This circuit card joins a cable's eight shielded pairs, four a face, to a switch's edge socket. Positions are from the plug's rear face, x forward, y from the centreline.

Requirements:
- Socket: 1.0 mm thick, 18 mm wide, front edge at x 81, 19 contacts a face at 0.8 mm pitch; easy entry. It pushes back with 40 N.
- Shell: 17.2 mm wide inside at the card's level from x 49.7 to 64.5, widening to 18.6 mm by x 66.5.
- Two fixed posts, x 71 to 73.8, reach in to |y| 8.1 and must take the push. A tab at x 69.8 to 72.5 on the -y side must bar an inverted card.
- Wires are soldered at x 46 to 48.4; a moulding over x 39.5 to 50 must not slide on the card.
- Rear edge no further back than x 35.
- 100 ohm pairs; indoors, 0 to 40 °C.
- 200,000 a year.

Four 100 ohm pairs on each face need ground planes between them, so the card is a six-layer FR4 board, 1.0 mm thick, routed to outline.

The head is 18 mm wide for the socket. Behind x 65.5 the card narrows to 16.6 mm, which leaves 0.3 mm a side in the narrower part of the shell.

Notches 1 mm deep fit round the posts with 0.1 mm of play. Their corners have a 0.5 mm radius, which a router can cut, and this leaves a flat 0.5 mm wide on each. The push of 40 N over 2 x 0.5 x 1.0 mm² is 40 MPa, low for this laminate. The -y notch starts 1.2 mm further back to clear the tab, so the card goes in only one way up.

A 3 x 2 mm slot at x 42.5 lets the moulding flow through and key itself. The front edge has 0.3 mm bevels and 0.5 mm corner chamfers to part the contacts.

The model, in FreeCAD:

```python
"""Paddle card."""

import FreeCAD as App
import Part
from FreeCAD import Vector

PLAY = 0.1
HOOK_X = (71, 73.8)
HOOK_Y = 8.1
TAB_X = 69.8
CARD_X, CARD_W, CARD_T, CARD_BEVEL, CARD_CHAMFER = (39, 81), 18, 1, 0.3, 0.5
CARD_REAR_W, CARD_HEAD_X, ANCHOR_X, ANCHOR_L, ANCHOR_W = 16.6, 67.5, 42.5, 3, 2
NOTCH_Y = HOOK_Y - PLAY
NOTCH_R = 0.5


def both_sides(*corners):
    """The corners of an outline that is symmetric about the x axis, from those on its +y side."""
    return [Vector(x, -y, 0) for x, y in corners] + [Vector(x, y, 0) for x, y in reversed(corners)]


def upright_edges(shape):
    """The edges of a plate that run through its thickness."""
    return [e for e in shape.Edges if e.BoundBox.ZLength > CARD_T / 2]


outline = both_sides(
    (CARD_X[0], CARD_REAR_W / 2),
    (CARD_HEAD_X - 2, CARD_REAR_W / 2),
    (CARD_HEAD_X, CARD_W / 2),
    (CARD_X[1] - CARD_CHAMFER, CARD_W / 2),
    (CARD_X[1], CARD_W / 2 - CARD_CHAMFER),
)
card = Part.Face(Part.makePolygon(outline + outline[:1])).extrude(Vector(0, 0, CARD_T))
card = card.makeFillet(2 * NOTCH_R, [e for e in upright_edges(card) if abs(e.CenterOfMass.x - (CARD_HEAD_X - 2)) < 0.01])

for y, start in ((1, HOOK_X[0]), (-1, TAB_X)):  # notches for the hooks, one of them longer for the tab
    length, width = HOOK_X[1] - start + 2 * PLAY, CARD_W - 2 * NOTCH_Y
    notch = Part.makeBox(length, width, CARD_T, Vector(start - PLAY, y * CARD_W / 2 - width / 2, 0))
    card = card.cut(notch.makeFillet(NOTCH_R, upright_edges(notch)))

# the pair holder keys through this slot
r = ANCHOR_W / 2
x0, x1 = ANCHOR_X - ANCHOR_L / 2 + r, ANCHOR_X + ANCHOR_L / 2 - r
slot = Part.Wire([
    Part.LineSegment(Vector(x0, -r, 0), Vector(x1, -r, 0)).toShape(),
    Part.Arc(Vector(x1, -r, 0), Vector(x1 + r, 0, 0), Vector(x1, r, 0)).toShape(),
    Part.LineSegment(Vector(x1, r, 0), Vector(x0, r, 0)).toShape(),
    Part.Arc(Vector(x0, r, 0), Vector(x0 - r, 0, 0), Vector(x0, -r, 0)).toShape(),
])
card = card.cut(Part.Face(slot).extrude(Vector(0, 0, CARD_T)))

front = [e for e in card.Edges if abs(e.CenterOfMass.x - CARD_X[1]) < 0.01 and e.BoundBox.ZLength < 0.01]
card = card.makeChamfer(CARD_BEVEL, front)

result = card
Part.show(result)
```
